In each pole of a 1,000 V switch, supply contacts and load contacts open side by side, and an arc must not jump between them. A barrier is wanted in the plane midway between them. Origin on the rotor's axis, X forward, Y up, mm.
- The rotor has a groove in this plane, 20 across at its bottom and 1.4 wide there; the rotor is 32 across on both sides of it. The barrier must go on after the rotor is complete.
- Chamber: rear wall at X -28.2, front wall at X 34.5. Half height 28.8 behind X -16.3, and 31 at the front wall. Between X -16.3 and 29.5 it is open to the vents above and below.
- Four tubes 8 across, at X +-10 and Y +-34.5, and two bosses 4.6 across, at X 35.5 and Y +-8, run through this plane. The terminals cross it beyond Y +-34.5.
- Ribs at the front and rear walls leave a gap of 1.1. Ledges at Y +-32.5 to +-34.4, between X -7 and 7, back it from opposite sides.
- It meets arcs at every switching under load.
- 40,000 a year.

Vulcanised fibre stands brief arcs and gives off gas that helps to cool them. At 1 mm thick it fits the 1.1 mm gap between the ribs and runs free in the rotor's groove. A flat sheet with no small features suits a steel-rule die.

A closed ring couldn't pass the finished rotor, so a slot 20.6 mm wide runs in from the rear edge and ends in a round. The sheet slips on from the front with 0.3 mm round the groove's bottom, and the rotor's 32 mm body overlaps its edge. The price is an opening behind the rotor, where the barrier is incomplete.

The outline, 60.8 mm from front to rear, follows the rear of the chamber, the tubes and the bosses with a little play. So the barrier is also incomplete at the front wall, by 1.6 mm, and towards the vents, beyond Y +-30.3 beside the tabs. Two tabs 11.6 mm wide reach to Y +-34, each against its ledge.

CAD program (FreeCAD, mm):

```python
"""Partition."""

import FreeCAD as App
import Part
from FreeCAD import Vector

WAIST_R = 10
PALM_END = 34.5
PARTITION_T = 1


def flipped(points):
    """A half outline, closed by its mirror image in the X axis."""
    return [*points, *((x, -y, *r) for x, y, *r in reversed(points))]


PARTITION = flipped([(WAIST_R + 0.3, WAIST_R + 0.3, WAIST_R), (-27.9, WAIST_R + 0.3, 1), (-27.9, 28.4, 1), (-15.5, 28.4), (-13.5, 30.3), (-5.8, 30.3, 3), (-5.8, PALM_END - 0.5),
                     (5.8, PALM_END - 0.5), (5.8, 30.3, 3), (32.9, 30.3, 2)])


def make_partition():
    """Barrier between the supply and load contacts of a pole"""
    corners = [Vector(*p[:2]) for p in PARTITION]
    face = Part.Face(Part.makePolygon(corners + corners[:1]))
    p = face.extrude(Vector(0, 0, PARTITION_T))
    for x, y, r in (c for c in PARTITION if len(c) == 3):
        middle = Vector(x, y, PARTITION_T / 2)
        p = p.makeFillet(r, [e for e in p.Edges if e.CenterOfMass.distanceToPoint(middle) < 1e-4])
    return p


result = make_partition()
Part.show(result)
```
